- The turning outside of a conveyor's drum motor; a flat belt runs on it and is driven by friction.
- Belt face: cylinder of 136, 600 long, with no holes or joints.
- Each end takes a pressed-in housing of 132.1 ±0.02, 36 long, whose 136 lip must stop on the end face.
- Each housing carries an O-ring of 2 mm cord in a groove of 128.8 diameter, 27 from the end face. It has to slide in undamaged.
- A standing core of 127 diameter fills much of the inside and must never be touched.
- Loads: 4,500 N of belt tension; 130 N m at starting, through one housing.
- Oil inside; jets and detergent outside; no coating.
- 2,000 a year.

Cold-drawn 304 tube is already close to size and needs no coating. Both seats are bored first, and the outside is then turned on them and polished, so the belt face runs true to the bearings.

A bore of 130 leaves a 3 mm wall and a 1.5 mm gap round the core. Belt tension hardly stresses it: with the belt on the middle 420 mm, about 390 N m on a section of 40,800 mm³ gives 10 MPa.

The seats are bored to 132, which gives the housings 0.1 of grip and leaves 2 mm of wall. The O-ring's 1.6 mm of room squeezes its cord by 20%. Each seat runs 37 deep, 1 mm more than the housing, so the lip always stops first.

Each mouth opens to 133.6 over 2.5 mm. This slope of 18 degrees presses the O-ring down instead of cutting it. The outer edges have chamfers of 0.3.

CAD program (build123d, mm):

```python
"""Shell."""

from build123d import *

def C(size):
    return chamfer, size


SHELL_D, SHELL_L = 136, 600  # the cylindrical shell, for belts that the tail pulley or guides keep on track
SHELL_BORE, SHELL_SEAT_D, HOUSING_L = 130, 132, 36
SEAM = 0.3
SHELL_SEAT = [(SHELL_SEAT_D + 1.6, 0), (SHELL_SEAT_D, 2.5), (SHELL_SEAT_D, HOUSING_L + 1), (SHELL_BORE, HOUSING_L + 1)]  # 18 degree lead-in for the O-ring


def half_section(corners):
    with BuildSketch(Plane.XZ) as section:
        Polygon(*[(d / 2, z) for d, z, *_ in corners], align=None)
        for d, z, (edge, size) in [corner for corner in corners if len(corner) == 3]:
            edge(section.vertices().sort_by_distance((d / 2, z))[0], size)
    return section.sketch.faces()[0]


rear_seat = [(d, SHELL_L - z, *edge) for d, z, *edge in SHELL_SEAT]
with BuildPart() as shell:
    revolve(half_section([*SHELL_SEAT, *rear_seat[::-1], (SHELL_D, SHELL_L, C(SEAM)), (SHELL_D, 0, C(SEAM))]), Axis.Z)

result = shell.part
```
